Robots leave the works with one unused socket window in the connector panel. Cover it so that dust stays out and a machine builder can open it later with a hex key.

The window is 22 wide and 40 high, its centre at x = −64, y = −62 mm from the panel's middle. Round it the panel has four M4 threads, 32 apart across and 52 apart in height, through 6.35 mm of steel. A socket's edge lies 42 above the window's centre, and a screw head 46 to its left. The cover carries no load beyond a knock. It sits outside, in brick dust, to IP54 with sealing compound. 100 a year.

This is a flat lid, so it is laser-cut from mild steel and painted, with no bend or thread.

At 44 by 64 it laps the window by 11 at the sides and 12 above and below, a broad enough land for the sealing compound. It also leaves 6 from each screw's centre to the edge, and stays 10 clear of the socket above. The corners are rounded to 4 so that they do not catch sleeves or shed paint.

The sheet is 3.04 thick. That stays flat between screws 52 apart, where a thin sheet would bow and open the joint, and an M4 × 10 screw still fills the panel's thread. The four holes are 4.5, plain clearance, so the cover comes off with its screws alone.

CAD program (CadQuery, mm):

```python
"""Blanking plate."""

import cadquery as cq

CLEARANCE = {3: 3.4, 4: 4.5, 5: 5.5, 6: 6.6, 8: 9, 10: 11, 12: 13.5, 16: 17.5, 20: 22, 24: 25}

SPARE_SOCKET, BLANKING_PLATE = ((-64, -62), (22, 40), (32, 52)), (44, 64, 3.04)


def make_blanking_plate():
    width, height, thick = BLANKING_PLATE
    centre, _, screws = SPARE_SOCKET
    return (
        cq.Workplane("XY", origin=(*centre, 0))
        .rect(width, height)
        .extrude(thick)
        .edges("|Z")
        .fillet(4)
        .faces(">Z")
        .workplane(origin=(*centre, thick))
        .rarray(*screws, 2, 2)
        .hole(CLEARANCE[4])
    )


result = make_blanking_plate()
```
